Design the outer face of the door on a laboratory imaging cabinet.

The cabinet is 508 mm wide. Its front leans back 7°, and above the door a header with 25 mm rounded corners continues the same surface, so the two must line up. From the foot of the front to the header's lower edge is 443 mm along the slope, and the door needs clearance at both ends. An inner panel with top and bottom flanges closes this part from behind; the panel's back face is 26 mm behind the door's front. Hinges, catch and stay are all on that panel.

The door hangs at its left edge. Because of the lean, each kilogram pulls it shut with 9.81 × 0.254 × sin 7° = 0.30 N m, which a friction stay must hold.

Gloved hands pull it open at the right edge, where a finger recess in the cabinet's side, 90 mm long and centred 299 mm up the slope, lets them reach behind the door. The door is wiped with 70% ethanol. Our shop rolls and folds sheet but can't draw it. We need 300 a year.

Weight counts here, since the door has to stay where it is left. In 1.5 mm aluminium 5052 this face weighs 0.536 × 0.437 × 1.5 × 2.68 = 0.94 kg. Steel of the same thickness would weigh 2.8 kg and add about 0.55 N m for the stay to hold.

The shop can't draw sheet, so the part curves in one direction only. A laser-cut blank is rolled at its two upright edges to the header's 25 mm radius and ends in sides 26 mm deep, level with the inner panel's back face. Top and bottom stay open; the panel's flanges fill them, and the welds there are dressed smooth before powder coating.

The face is 508 mm wide to match the cabinet and 437 mm high, which leaves 3 mm at the header and 3 mm at the foot. It has no holes, because every fitting is on the inner panel. That also leaves nothing outside to trap liquid when it is wiped.

The part in FreeCAD (millimetres):

```python
"""Door skin. Rolled from sheet, so its top and bottom edges are dressed welds and not formed rounds"""

import math

import FreeCAD as App
import Part
from FreeCAD import Vector

WIDTH = 508
CORNER_R = 25
HEADER_Z = 443
T = 1.5
DOOR_T = 26
DOOR_GAP = 3
DOOR_H = HEADER_Z - 2 * DOOR_GAP


def nose(back, inset):
    """Plan of the rounded front, from its face to x = back."""
    r = CORNER_R - inset
    y = WIDTH / 2 - inset
    cx, cy = inset + r, y - r
    d = r * math.cos(math.radians(45))

    p1 = Vector(back, -y, DOOR_GAP)
    p2 = Vector(cx, -y, DOOR_GAP)
    p3 = Vector(inset, -cy, DOOR_GAP)
    p4 = Vector(inset, cy, DOOR_GAP)
    p5 = Vector(cx, y, DOOR_GAP)
    p6 = Vector(back, y, DOOR_GAP)
    edges = [
        Part.LineSegment(p1, p2).toShape(),
        Part.Arc(p2, Vector(cx - d, -cy - d, DOOR_GAP), p3).toShape(),
        Part.LineSegment(p3, p4).toShape(),
        Part.Arc(p4, Vector(cx - d, cy + d, DOOR_GAP), p5).toShape(),
        Part.LineSegment(p5, p6).toShape(),
        Part.LineSegment(p6, p1).toShape(),
    ]
    return Part.Face(Part.Wire(edges))


up = Vector(0, 0, DOOR_H)
skin = nose(DOOR_T, 0).extrude(up).cut(nose(DOOR_T, T).extrude(up))

result = skin
Part.show(result)
```
